Inside a crawler's sealed deck, this block holds the camera lift's worm in grease. Sizes are from the worm's middle.

- Worm: 27 mm across, thread 10.5 to each side. Its wheel, 14 wide, meshes from above.
- Bearings, pressed on the worm: 28 × 8 on the motor's side, 26 × 8 on the other, their inner faces at 19. A 0.5 shim lies behind the far one.
- Motor plate: enters the near seat by 1.5 and holds that bearing; four M3 screws at ±12 across, ±13 up.
- Deck: a face 2.5 below the axis, with M4 threads at ±22 across, 14 toward the far end and 10 toward the motor. Between them is an opening 35 wide.
- Position reader: one M3 screw, 16.5 up, 12 to the right as seen from the motor, 24 toward the far end.
- Room: 19.5 below the axis; cables run 28 out.

The worm pushes with up to 1,330 N either way. 120 a year.

Both bearing seats must lie in one line, so I bore them in one setting from the motor's side. The 28 mm seat comes first and lets the 27 mm worm pass with its far bearing already on. That bearing stops at a shoulder in front of the closed end.

The block is milled from 6061 and left bare, as it lives in grease. It is 34 mm wide and enters the deck's opening with 0.5 mm on each side. Its ears bear on the deck 2.5 mm below the axis, so the thrust acts almost in the plane of the joint and hardly tips the block.

Toward the far end, 1,330 N on the shoulder's 217 mm² is 6 MPa. Toward the motor, four M3 screws share it at 333 N each, or 66 MPa.

The trough leaves 1 mm round the worm, which keeps the grease on the thread. Its corners have a 4.2 mm radius for the cutter. An M3 thread on top takes the lift's position reader.

The part in build123d (millimetres):

```python
"""Lift block."""

import functools
import math
from build123d import *

SIDES = (1, -1)
UP = (0, 0, 1)
DOWN = (0, 0, -1)
FORE = (0, -1, 0)
PITCH = {1.6: 0.35, 2: 0.4, 2.5: 0.45, 3: 0.5, 4: 0.7, 5: 0.8, 6: 1, 8: 1.25}  # ISO metric coarse
CLEAR = {1.6: 1.8, 2: 2.4, 2.5: 2.9, 3: 3.4, 4: 4.5, 5: 5.5, 6: 6.6, 8: 9}
SINK = {2.5: 5, 3: 6, 4: 7.5}  # counterbores for ISO 4762 heads
LEAD_IN = 0.5
DECK_CEILING = 178
WORM_M = 1.5
LIFT_PITCH_D = 24
LIFT_TEETH = 30
LIFT_ANGLE = math.degrees(math.asin(WORM_M / LIFT_PITCH_D))
PLATE_SPIGOT = 1.5
END_WALL = 3.5
ARM_PIVOT = (68, 215)
LIFT_WORM_Z = ARM_PIVOT[1] - (LIFT_PITCH_D + LIFT_TEETH * WORM_M / math.cos(math.radians(LIFT_ANGLE))) / 2
LIFT_WINDOW = 19
LIFT_BLOCK_X = 17
LIFT_TROUGH = 14.5
SHIM_T = 0.5
LIFT_FRONT, LIFT_REAR = -LIFT_WINDOW - 8 - END_WALL, LIFT_WINDOW + 8 + PLATE_SPIGOT  # beyond bearings 7000 and 7001
LIFT_SCREWS = [(s * 22, y) for s in SIDES for y in (-14, 10)]  # (x, y) from the worm's middle
LIFT_PLATE_SCREWS = [(s * 12, t * 13) for s in SIDES for t in SIDES]
LIFT_BLOCK_UP = 16.5
READER_AT = (-12, -24)
Z_MIN = (Align.CENTER, Align.CENTER, Align.MIN)


def flat(z):
    return Plane.XY.offset(z)


def facing(at, way, up=None):
    return Plane(origin=at, x_dir=up, z_dir=way).location


def mirrored(*half):
    """The corners of a right half, followed by those of the left."""
    return [*half, *[(-c[0], *c[1:]) for c in reversed(half) if c[0]]]


def rounded(*corners):
    """A face through corners (x, y), or (x, y, radius) where it is rounded."""
    points, turns = [Vector(*c[:2]) for c in corners], []
    for k, (p, c) in enumerate(zip(points, corners)):
        a, b = (points[k - 1] - p).normalized(), (points[(k + 1) % len(points)] - p).normalized()
        half, r = math.radians(a.get_angle(b)) / 2, c[2] if len(c) > 2 else 0
        turns.append((p + a * r / math.tan(half), p + (a + b).normalized() * r * (1 / math.sin(half) - 1), p + b * r / math.tan(half)) if r else (p,))
    edges = []
    for here, after in zip(turns, turns[1:] + turns[:1]):
        edges += [Edge.make_three_point_arc(*here)] if len(here) == 3 else []
        edges += [Edge.make_line(here[-1], after[0])] if (here[-1] - after[0]).length > 1e-6 else []
    face = Face(Wire(edges))
    return face if face.normal_at().Z > 0 else -face


def panel(x0, x1, y0, y1, r=0):
    return rounded((x0, y0, r), (x1, y0, r), (x1, y1, r), (x0, y1, r))


def prism(plane, face, amount, mode=Mode.ADD):
    extrude(plane * face, amount=amount, dir=plane.z_dir, mode=mode)


def pocket(plane, face, amount):
    prism(plane, face, amount, Mode.SUBTRACT)


def holes(mouths, way, *steps, lead_in=0):
    """Holes along way from each mouth; each step is (diameter, depth from the mouth)."""
    with Locations(*[facing(at, way) for at in mouths]):
        for d, depth in steps:
            Cylinder(d / 2, depth, align=Z_MIN, mode=Mode.SUBTRACT)
        if lead_in:
            Cone(steps[0][0] / 2 + lead_in, steps[0][0] / 2, lead_in, align=Z_MIN, mode=Mode.SUBTRACT)


def tapped(mouths, way, size, depth):
    """Blind threads, drilled two pitches deeper."""
    holes(mouths, way, (size, depth), (size - PITCH[size], depth + 2 * PITCH[size]))


def bearing_seats(mouths, rear, window, spare):
    """In line from the motor's side, H7: the worm slides in with both its bearings, and the far one stops at a shoulder."""
    shoulder = rear + window + 8 + spare
    holes(mouths, FORE, (28, rear - window + 4.5), (26, shoulder), (20, shoulder + 1), lead_in=LEAD_IN)


@functools.cache
def make_lift_block():
    """Holds the lift's worm in a trough of mineral grease, between two angular contact bearings; drawn from the worm's middle"""
    seat, x, (start, end) = DECK_CEILING - LIFT_WORM_Z, LIFT_BLOCK_X, (LIFT_SCREWS[0][1] - 5, LIFT_SCREWS[1][1] + 5)
    with BuildPart() as block:
        prism(flat(-LIFT_BLOCK_UP), panel(-x, x, LIFT_FRONT, LIFT_REAR), 2 * LIFT_BLOCK_UP)
        prism(flat(seat), rounded(*mirrored((x, LIFT_FRONT), (x, start, 4.2), (x + 10, start), (x + 10, end), (x, end, 4.2), (x, LIFT_REAR))), -LIFT_BLOCK_UP - seat)
        pocket(flat(-LIFT_TROUGH), panel(-LIFT_TROUGH, LIFT_TROUGH, -LIFT_WINDOW, LIFT_WINDOW, 4.2), LIFT_TROUGH + LIFT_BLOCK_UP)
        bearing_seats([(0, LIFT_REAR, 0)], LIFT_REAR, LIFT_WINDOW, SHIM_T)
        tapped([(x, LIFT_REAR, z) for x, z in LIFT_PLATE_SCREWS], FORE, 3, 7)
        holes([(x, y, -LIFT_BLOCK_UP) for x, y in LIFT_SCREWS], UP, (SINK[4], seat - 10 + LIFT_BLOCK_UP), (CLEAR[4], seat + LIFT_BLOCK_UP))
        tapped([(*READER_AT, LIFT_BLOCK_UP)], DOWN, 3, 6)
    return block.part


result = make_lift_block()
```
